This seal keeps rain and hosing (IP66) out of an electronics box on an outside wall. It lies between a flat flange and a flat cover.

1. It surrounds a box edge of 590 × 512 mm with R15 corners, and must not reach inside that line.
2. The cover's screw seats come within 11.7 mm of the box's short sides at mid-height; the seal stays clear of them.
3. Metal stops set the gap at 4.0 mm by the screws. Midway along the top and bottom edges the cover bows, and the gap grows to 4.7 mm.
4. The squeeze must stay between 25 and 40% everywhere.
5. The cover is stiff enough for a push of at most 0.4 N per millimetre of seal.
6. The cover comes off for service, and the seal must stay on it.

Squeeze at both ends of the gap settles the thickness. Foam of 6.5 mm is pressed by 38% at 4.0 mm and by 28% at 4.7 mm. With 6 mm the bowed edges would get only 22%; with 7 mm the screws would see 43%.

I choose soft closed-cell EPDM foam that pushes back with about 35 kPa. A band 10 mm wide then gives 0.35 N/mm, under the limit, and stays clear of the screw seats. Over its length of about 2.2 m that adds up to some 770 N.

The band starts on the box's outside line, so it measures 610 × 532 mm outside with R25 corners. It is one closed frame without a joint that could leak, cut on a steel-rule die from self-adhesive sheet, which holds it to the cover.

The model, in FreeCAD:

```python
"""Cover gasket. At its free thickness; in the product it stands in the middle of its gap."""

import FreeCAD as App
import Part
from FreeCAD import Vector

BOX_H = 512
BOX_R = 15
BOX_W = 590
GASKET_W, GASKET_T = 10, 6.5  # foam, free thickness: squeezed 38% at the screws, and 28% where the cover bows most


def rounded_block(w, h, r, t):
    """A block w by h, centred on the origin, t thick, with its upright edges rounded."""
    block = Part.makeBox(w, h, t, Vector(-w / 2, -h / 2, 0))
    upright = [e for e in block.Edges if e.BoundBox.ZLength > t / 2]
    return block.makeFillet(r, upright)


def band(w, h, r, t, thickness):
    """A rounded frame t wide, w by h outside."""
    outer = rounded_block(w, h, r, thickness)
    inner = rounded_block(w - 2 * t, h - 2 * t, r - t, thickness)
    return outer.cut(inner)


gasket = band(BOX_W + 2 * GASKET_W, BOX_H + 2 * GASKET_W, BOX_R + GASKET_W, GASKET_W, GASKET_T)

result = gasket
Part.show(result)
```
